We punch 4.6 mm round holes in 2 mm mild steel and need the lower tool.

It stands in a holder that takes 25.4 mm across, with the working face 30.2 mm above the seat. The seat is the datum. The holder has a place for a 3 mm radial pin, 8.5 mm up. The punch comes down on the axis and goes 3 mm below the working face. Each slug must then fall freely through the seat.

The cutting force is 10 kN, and 20 kN if two sheets go in together, at up to 600 hits a minute. The edge is resharpened by grinding the top, 1 mm in all over its life, and shims under the seat make up the height. Plan for 4,000 a year.

The edge has to resist wear over many hits, so the material is D2 at about 59 HRC. The body is turned and drilled, hardened, and ground outside and on both faces. The opening is wire-cut last, so hardening can't distort it.

- The opening is 5.0 mm, which leaves 0.2 mm a side, a tenth of the sheet's thickness.
- The straight land is 3 mm deep, as far as the punch goes, so each slug is pushed to the wider bore. After 1 mm of regrinding, 2 mm of land remains and the opening keeps its size.
- Below the land a short cone opens to an 8 mm bore down to the seat.
- The pin hole is 3 mm across. It ends 5 mm inside the 25.4 mm diameter, 3.7 mm short of the slug bore. A shallow waist runs round the body there.
- The top narrows by a cone to a flat about 16 mm across, with a rounded edge.

The part in build123d (millimetres):

```python
"""Die."""

from math import radians, tan
from build123d import *

POINT_D = 4.6
DIE_CLEARANCE = 0.4
EDGE = 0.4  # broken edges
DRILL_CONE = tan(radians(31)) / 2  # length of a 118 degree point for each mm of diameter
DIE_D, DIE_H, DIE_FACE_D, DIE_CONE_H, DIE_BLEND_R = 25.4, 30.2, 17.5, 5.5, 1.5
DIE_OPENING = POINT_D + DIE_CLEARANCE
WAIST_Z, WAIST_R, WAIST_DEPTH = 9.5, 6, 0.7
PIN_HOLE_D, PIN_HOLE_Z = 3, 8.5
PIN_HOLE_DEPTH = 5
LAND, SLUG_D = 3, 8


def rims(body, d):
    """The circular edges of one diameter, lowest first."""
    return body.edges().filter_by(GeomType.CIRCLE).filter_by(lambda e: abs(2 * e.radius - d) < 1e-3).sort_by(Axis.Z)


with BuildPart() as die:
    with BuildSketch(Plane.XZ):
        Polygon((SLUG_D / 2, 0), (DIE_D / 2, 0), (DIE_D / 2, DIE_H - DIE_CONE_H), (DIE_FACE_D / 2, DIE_H),
                (DIE_OPENING / 2, DIE_H), (DIE_OPENING / 2, DIE_H - LAND),
                (SLUG_D / 2, DIE_H - LAND - (SLUG_D - DIE_OPENING) * DRILL_CONE), align=None)
    revolve(axis=Axis.Z)
    fillet(rims(die, DIE_FACE_D), DIE_BLEND_R)
    chamfer(rims(die, DIE_D)[0], EDGE)
    with Locations((0, 0, WAIST_Z)):
        Torus(DIE_D / 2 + WAIST_R - WAIST_DEPTH, WAIST_R, mode=Mode.SUBTRACT)
    with Locations(Pos(DIE_D / 2, 0, PIN_HOLE_Z) * Rot(0, 90, 0)):
        Hole(PIN_HOLE_D / 2, PIN_HOLE_DEPTH)

result = die.part
```
